The bow of a tracked grass robot slides over stones and kerbs. It needs a shield that mechanics can replace, so that the sealed hull behind it is never worn through.

The hull is 454 mm wide between its side sheets. Its bow rises 224 mm along the slope from the belly, at 112 degrees to the flat floor, with a 7 mm outside radius between them. Measured up the slope from that corner and out from the middle:

- M5 threads lie at 60 and 110 up, 32 out, and at 150 up, 190 out, on both sides;
- 10 mm tow eyes pass through at 40 up, 190 out, each pulling up to 380 N;
- a seal lands on the bow above a line that runs level at 143 up, out to 75, then climbs to 218.5 at the edges. It must stay uncovered.

The belly has little clearance to spare. Output is 30 a year.

A wear plate here should be thin, tough and cheap to replace. I laser-cut it from 2 mm 5052-H32, which folds without cracking, and powder-coat it. A single bend with a 7 mm inside radius lets it lie close round the hull's corner.

The plate covers the full 454 mm width. Its upper edge follows the seal's lower line 0.6 to 1 mm away, so it dips to a level stretch in the middle. Below the corner, a 70 mm flap runs back under the belly, where the first scrape lands. The flap has no screws, so the plate takes only 2 mm of clearance and no heads hang under it. But its free edge faces backward, and at the hull's own 112 degrees a bend that is 1 degree too open leaves it 1.2 mm off the belly, where a stone can hook it as the robot backs off a kerb. So I fold the plate to 111 degrees between bow and flap, give or take 1: the flap springs against the belly, and at its most open it still lies flat on it.

Six 5.5 mm holes take the M5 screws. The two 10.5 mm holes let the tow eyes clamp through plate and hull together, so their pull goes into the hull and not into the small screws. The price is that both eyes must come out before the plate can be changed, and their nuts lie inside the hull, under the cover.

The part in build123d (millimetres):

```python
"""Skid plate, drawn where it lies on the robot, but with its flap as folded, before the belly springs it down.

The front is -x and z is up. The corner that the brief measures from, where the hull's two flats would meet, lies at x = -400, z = 85.
"""

import math
from itertools import combinations
from build123d import *

SIDES = (-1, 1)
HULL_W, TUB_T, TUB_R, SKIN = 230, 3, 4, 2
FLOOR_Z, BELLY_X, BOW = 85, -400, (-484, 293)
NOSE_CHIN = (-520, 75, 222)
TOW_EYE = (40, 190)
THREAD = {3: (0.5, 3.4), 4: (0.7, 4.5), 5: (0.8, 5.5), 6: (1, 6.6), 8: (1.25, 9), 10: (1.5, 11)}
UNDER = (Align.CENTER, Align.CENTER, Align.MAX)


def x_at(p, q, z):
    """Where the line through p and q, each (x, ..., z), reaches the height z."""
    return p[0] + (q[0] - p[0]) * (z - p[-1]) / (q[-1] - p[-1])


def drill(spots, d, depth):
    with Locations(*spots):
        Cylinder(d / 2, depth, align=UNDER, mode=Mode.SUBTRACT)


def clear(spots, thread, depth):
    drill(spots, THREAD[thread][1], depth)


def taut(circles, grow=0):
    """The line of a band round circles (x, y, r), which are listed clockwise."""
    rings = [(Vector(x, y), r + grow) for x, y, r in circles]
    runs = list(zip(rings, rings[1:] + rings[:1]))
    outs = [(b - a).normalized().rotate(Axis.Z, math.degrees(math.acos((ra - rb) / (b - a).length))) for (a, ra), (b, rb) in runs]
    edges = []
    for ((a, ra), (b, rb)), before, after in zip(runs, outs[-1:] + outs, outs):
        turn = math.degrees(math.atan2(before.Y, before.X) - math.atan2(after.Y, after.X)) % 360
        edges.append(Edge.make_three_point_arc(a + before * ra, a + before.rotate(Axis.Z, -turn / 2) * ra, a + after * ra))
        edges.append(Edge.make_line(a + after * ra, b + after * rb))
    return Wire(edges)


def band(points, w):
    """The facets of a strip 2 w wide that runs through points (x, z)."""
    return [[(a[0], -w, a[1]), (a[0], w, a[1]), (b[0], w, b[1]), (b[0], -w, b[1])] for a, b in zip(points, points[1:])]


def shared_edges(corners, others):
    """Where a facet's edges run along another's: both ends, and the way into each facet."""
    def edges(points):
        normal = sum((a.cross(b) for a, b in zip(points, points[1:] + points[:1])), Vector()).normalized()
        return [(a, b, normal.cross((b - a).normalized())) for a, b in zip(points, points[1:] + points[:1])]

    for a, b, inward in edges(corners):
        way = (b - a).normalized()
        for c, d, onward in edges(others):
            low, high = sorted(((c - a).dot(way), (d - a).dot(way)))
            low, high = max(low, 0), min(high, (b - a).length)
            if high - low > 1 and (c - a).cross(way).length + (d - a).cross(way).length < 0.001:
                yield a + way * low, a + way * high, inward, onward


def folded(thick, radius, metal, facets, beside=()):
    """Bent sheet on the flat facets of its skin; the metal lies toward `metal` on the first facet.

    Each facet is bent from the first one that it meets. Other shared edges, with the facets `beside` too, are set back
    for a corner weld. A bend that ends inside an edge gets a relief.
    """
    skin = [[Vector(p) for p in corners] for corners in (*facets, *beside)]
    faces = [Face(Wire.make_polygon(corners)) for corners in skin[:len(facets)]]
    first = faces[0].normal_at()
    normals, parents, bends = {0: first * math.copysign(1, first.dot(Vector(metal)))}, {}, []
    for i, whole in enumerate(list(faces)):
        for j, others in enumerate(skin):
            for a, b, inward, onward in shared_edges(skin[i], others) if j != i else ():
                way, normal = (b - a).normalized(), normals[i]
                next_normal = onward.cross(inward.cross(normal))
                if i < j < len(facets) and j not in parents:
                    normals[j], parents[j] = next_normal, i
                is_bend = parents.get(j) == i or parents.get(i) == j
                angle, convex = normal.get_angle(next_normal), onward.dot(normal) > 0
                back = (radius * is_bend + thick * convex) * math.tan(math.radians(angle / 2)) + 0.1 * (not is_bend)
                ends = []
                for end, out in ((a, -way), (b, way)):
                    runs_on = whole.is_inside(end + out * 0.5 + inward * 0.001)
                    ends.append(end + out * (0 if runs_on else 30))
                    if runs_on and is_bend:
                        spot = Plane(end + out * thick / 2 + inward * (back + thick) / 2 - inward * thick / 2, inward, normal)
                        faces[i] -= spot * Face(taut([(-(back + thick) / 2, 0, thick / 2), ((back + thick) / 2, 0, thick / 2)]))
                faces[i] -= Face(Wire.make_polygon([ends[0] - inward, ends[1] - inward, ends[1] + inward * back, ends[0] + inward * back]))
                if parents.get(j) == i:
                    bends.append((i, j, a, b, inward, onward, back, angle, convex))
    for (i, _, *first), (k, _, *second) in combinations(bends, 2):  # a round relief where two bends meet
        for corner in (p for p in first[:2] for q in second[:2] if i == k and (p - q).length < 0.001):
            faces[i] -= Plane(Vector(faces[i].vertices().sort_by_distance(corner)[0]), z_dir=normals[i]) * Face(Wire.make_circle(0.75 * thick))
    solids = [Solid.extrude(face.face(), normals[i] * thick) for i, face in enumerate(faces)]
    for i, j, a, b, inward, onward, back, angle, convex in bends:
        way, low, high = (b - a).normalized(), 0, (b - a).length
        for face, start in ((faces[i], a + inward * back), (faces[j], a + onward * back)):
            reach = [(Vector(v) - start).dot(way) for v in face.vertices() if (Vector(v) - start).cross(way).length < 0.001]
            low, high = max(low, min(reach)), min(high, max(reach))
        p, q, deep = a + inward * back + way * low, a + inward * back + way * high, normals[i] * thick
        centre = normals[i] * (radius + thick if convex else -radius)
        solids.append(Solid.revolve(Face(Wire.make_polygon([p, q, q + deep, p + deep])), angle, Axis(p + centre, centre.cross(inward))))
    return solids[0].fuse(*solids[1:], tol=1e-5).clean().solid() if bends else solids[0]


TUB_W = HULL_W - TUB_T
BELLY = (BELLY_X, FLOOR_Z)
BOW_WAY = Vector(BOW[0] - BELLY_X, 0, BOW[1] - FLOOR_Z).normalized()
BOW_FACE = Plane((BELLY_X, 0, FLOOR_Z), BOW_WAY, BOW_WAY.cross(Vector(0, 1, 0)))  # x up the bow, z outward
SKID_SCREWS = [BOW_FACE.location * Pos(s, side * w, SKIN) for s, w in ((60, 32), (110, 32), (150, 190)) for side in SIDES]
TOW_EYES = [BOW_FACE.location * Pos(TOW_EYE[0], side * TOW_EYE[1], SKIN) for side in SIDES]

def on_bow(w, z):
    return (x_at(BELLY, BOW, z), w, z)

top, dip = BOW[1] - 6, NOSE_CHIN[2] - 5
flap_end = (BELLY_X + 70, FLOOR_Z + 70 * math.tan(math.radians(1)))  # 111 degrees from the bow, give or take 1: a degree tighter than the hull
bow = [on_bow(-TUB_W, FLOOR_Z), on_bow(TUB_W, FLOOR_Z), on_bow(TUB_W, top), on_bow(NOSE_CHIN[1], dip), on_bow(-NOSE_CHIN[1], dip), on_bow(-TUB_W, top)]
with BuildPart() as skid:
    add(folded(SKIN, TUB_R + TUB_T, (-1, 0, 0), [bow, *band([BELLY, flap_end], TUB_W)]))
    clear(SKID_SCREWS, 5, SKIN)
    drill(TOW_EYES, 10.5, SKIN)

result = skid.part
```
